The fixed core of a drone's direct-drive rotor motor: it carries the wound stator outside and the shaft's bearings inside.

Heights are in mm from the mounting face.
- The mount below has a 60 mm pilot bore and four M8 screws on an 88 mm circle, which reach 12 mm up. Between them, on an 86 mm circle, are four 17 mm holes for cooling air and motor leads.
- Stator: bore 62 mm, from 24 to 82. A 16.8 mm peg on it reaches down to 2 mm, into the line of one air hole, and passes on the torque.
- Two 6205 bearings, at 14 to 29 and 73 to 88.
- The rotor turns outside 137 mm diameter (from 88 mm up, its six keys reach in to 126 mm) and, save for a 32 mm hub that reaches down to the upper bearing, above 95 mm.
- Loads: 95 N·m peak, and 880 N along the axis, upward or downward.
- Up to 85 °C; open to the air.
- 360 a year.

Stator and bearings must share one axis, so the base is one turned piece: a 120 mm foot and a tower. 6061 carries the stator's heat down to the foot, where 24 slots round the rim leave cooling ribs.

Heat is also the risk. From 20 to 85 °C an aluminium seat grows 0.037 mm more than a 52 mm steel ring. The seats are therefore bored to 51.96 mm, so that a ring of full size is still just gripped at 85 °C. Between them the bore narrows to 46 mm, and its two shoulders take thrust both ways. But a 6205 ring may be 0.013 mm under size, and P7 lets a seat come out at 51.979 mm: such a pair has 0.029 mm of play at 85 °C, and the ring can creep. The press fit alone is therefore not enough, and both outer rings are set in retaining compound as well. For this the base is warmed to 90 °C: even a seat at P7's lower limit, 51.949 mm, then measures 52.03 mm, and a cold ring slips in without wiping the compound off. The base is kept at 90 °C until the compound has set, so that the film fills the gap that heat opens; set cold, it would be too thin. The coat is thin, and none may reach the balls.

The tower is turned to 61.92 mm, which leaves play for bonding the stator, and a 68 mm step at 24 mm sets its height. The peg stands in one of the foot's four air holes: 95 N·m at 43 mm is 2.2 kN, or 13 MPa over 10 mm of depth. The 12 mm foot gives the M8 screws 1.5 diameters of thread.

The part in build123d (millimetres):

```python
"""Motor base."""

from functools import cache
from build123d import *

BELL_Z = 88
FOOT_D, FOOT_T, PILOT_D, PILOT_H, FOOT_FINS = 120, 12, 60, 3, 24
FOOT_PCD = 88
AIR_PCD = 86
AIR_D = 17
TOWER_D, STEP_D, STEP_Z, TOWER_BORE = 62, 68, 24, 46
BEARING = (25, 52, 15)
BEARING_Z = (14, 73)
BEARING_SEAT = BEARING[1] - 0.04  # P7, for bearings of clearance C4: at this very size the aluminium tower still just grips a full-size ring at 85 C. Retaining compound, set at 90 C, holds the looser pairs
SLIP = 0.08


def turned(*corners):
    """A body of revolution about z from (diameter, z) corners."""
    with BuildPart() as body:
        with BuildSketch(Plane.XZ):
            Polygon(*[(d / 2, z) for d, z in corners], align=None)
        revolve(axis=Axis.Z)
    return body.part


def base_outside():
    return ((PILOT_D - 1.05, -PILOT_H), (PILOT_D - 0.05, 0.5 - PILOT_H), (PILOT_D - 0.05, 0), (FOOT_D, 0), (FOOT_D, FOOT_T), (STEP_D, FOOT_T), (STEP_D, STEP_Z),
            (TOWER_D - SLIP, STEP_Z), (TOWER_D - SLIP, BELL_Z - 1), (TOWER_D - 1, BELL_Z))


@cache
def make_motor_base():
    seat, width = BEARING_SEAT, BEARING[2]
    with BuildPart() as base:
        add(turned(*base_outside(), (seat + 1, BELL_Z), (seat, BELL_Z - 0.5), (seat, BEARING_Z[1]), (TOWER_BORE, BEARING_Z[1]), (TOWER_BORE, BEARING_Z[0] + width),
                   (seat, BEARING_Z[0] + width), (seat, 0.5 - PILOT_H), (seat + 1, -PILOT_H)))
        with BuildSketch():
            with PolarLocations(FOOT_D / 2, FOOT_FINS, 180 / FOOT_FINS):
                SlotOverall(11, 9)  # between the cooling ribs
            with PolarLocations(FOOT_PCD / 2, 4, 45):
                Circle(4)
            with PolarLocations(AIR_PCD / 2, 4):
                Circle(AIR_D / 2)
        extrude(amount=FOOT_T, mode=Mode.SUBTRACT)
    return base.part


result = make_motor_base()
```
